- Pads the backrest of a folding wheelchair, inside a sewn cover of 1 mm mesh.
- Datum: middle of the cushion's bottom edge, on its flat rear face.
- Behind it: a fabric sling between two 22 mm tubes, 442 mm wide over both.
- Above it: the frame's top tube, 520 mm up.
- A quilted head flap hangs forward from that tube over the cushion. Its underside is 35 mm in front of the rear face at 335 mm up, and slopes back at 12° to about 10 mm at 454 mm up.
- Load: 400 N from the rider's back, spread over the cushion.
- Damp and sweat, -25 to 50 °C.
- Yearly need: 10,000.

Spread over a back, 400 N is only a few kilopascals, so soft polyurethane foam is enough. It is foamed in a shut mould, which gives the rounded edges and the changing thickness in one step.

The pad is 34 mm thick; with the 1 mm cover it meets the flap's underside at 35 mm. From 335 mm up it thins at 12° to about 9 mm at the top edge, so the flap lies flat on it. A 119 mm radius blends the slope into the front face, so the rider feels no ridge.

It is 410 mm across at its widest, within the frame's 442 mm, and about 452 mm tall. It narrows towards the top and the bottom, with corners of 34 mm radius. The front edge is rounded by 15 mm at the bottom and up the sides; the slope cuts into this rounding, and from about 403 mm up, round the top corners and along the top, the edge is square. The sides lean 2° so that the pad leaves the mould. The rear face is flat, to lie on the sling.

CAD program (FreeCAD, mm):

```python
"""Back foam."""

from math import cos, radians, sin, tan
import FreeCAD as App
import Part
from FreeCAD import Vector


def polar(start, length, angle):
    return (start[0] + length * cos(radians(angle)), start[1] + length * sin(radians(angle)))


def local(origin, angle, u, v=0):
    """The point u along and v above a line that leaves origin at angle."""
    return polar(polar(origin, u, angle), v, angle + 90)


BACK_LENGTH = 452
BACK_D = 22
CLOTH = 1
WEBBING = 1.5
TAPE = (50, 250, 1)
CUSHION_LIFT = WEBBING + 2 * TAPE[2] + CLOTH
BACK_CUSHION, BACK_CUSHION_FOOT, BACK_EDGE = (412, 454, 35), -68, 16
FLAP_LEAN = 12
BACK_FACE = BACK_D / 2 + CUSHION_LIFT + BACK_CUSHION[2]
FLAP_CREASE = (BACK_FACE - BACK_D / 2 * cos(radians(FLAP_LEAN))) / sin(radians(FLAP_LEAN))


def back_outline(inset, z=0):
    width, length, _ = BACK_CUSHION
    half = [(width / 2 - 52, 35), (width / 2 - 35, 130), (width / 2 - 35, length - 75), (width / 2 - 80, length - 35)]
    points = [Vector(x, y, z) for x, y in half + [(-x, y) for x, y in half[::-1]]]
    return Part.makePolygon(points + points[:1]).makeOffset2D(35 - inset).Wires[0]


inset = CLOTH

width, _, height = BACK_CUSHION
top_tube = (BACK_LENGTH - BACK_CUSHION_FOOT, -BACK_D / 2 - CUSHION_LIFT)
crease_x, crease_y = local(top_tube, -FLAP_LEAN, -FLAP_CREASE, BACK_D / 2)
crease = (crease_x - inset * tan(radians(FLAP_LEAN / 2)), crease_y - inset)

# The side view, with the crease rounded
bend_radius = 120 - inset
bend = bend_radius * tan(radians(FLAP_LEAN / 2))
bend_centre = (crease[0] - bend, crease[1] - bend_radius)
start, middle, end, tip = [
    Vector(-width, y, z)
    for y, z in (
        (crease[0] - bend, crease[1]),
        polar(bend_centre, bend_radius, 90 - FLAP_LEAN / 2),
        polar(crease, bend, -FLAP_LEAN),
        polar(crease, FLAP_CREASE, -FLAP_LEAN),
    )
]
profile = Part.Wire([
    Part.makeLine(Vector(-width, -1, crease[1]), start),
    Part.Arc(start, middle, end).toShape(),
    Part.makeLine(end, tip),
    Part.makeLine(tip, Vector(-width, -1, -5)),
    Part.makeLine(Vector(-width, -1, -5), Vector(-width, -1, crease[1])),
])
side = Part.Face(profile).extrude(Vector(2 * width, 0, 0))

thickness = height - inset
pad = Part.makeLoft(
    [back_outline(inset), back_outline(inset + thickness * tan(radians(2)), thickness)],
    True,
    True,
)
top = max(pad.Faces, key=lambda face: face.CenterOfMass.z)
pad = pad.makeFillet(BACK_EDGE - inset, top.Edges).common(side)

result = pad
Part.show(result)
```
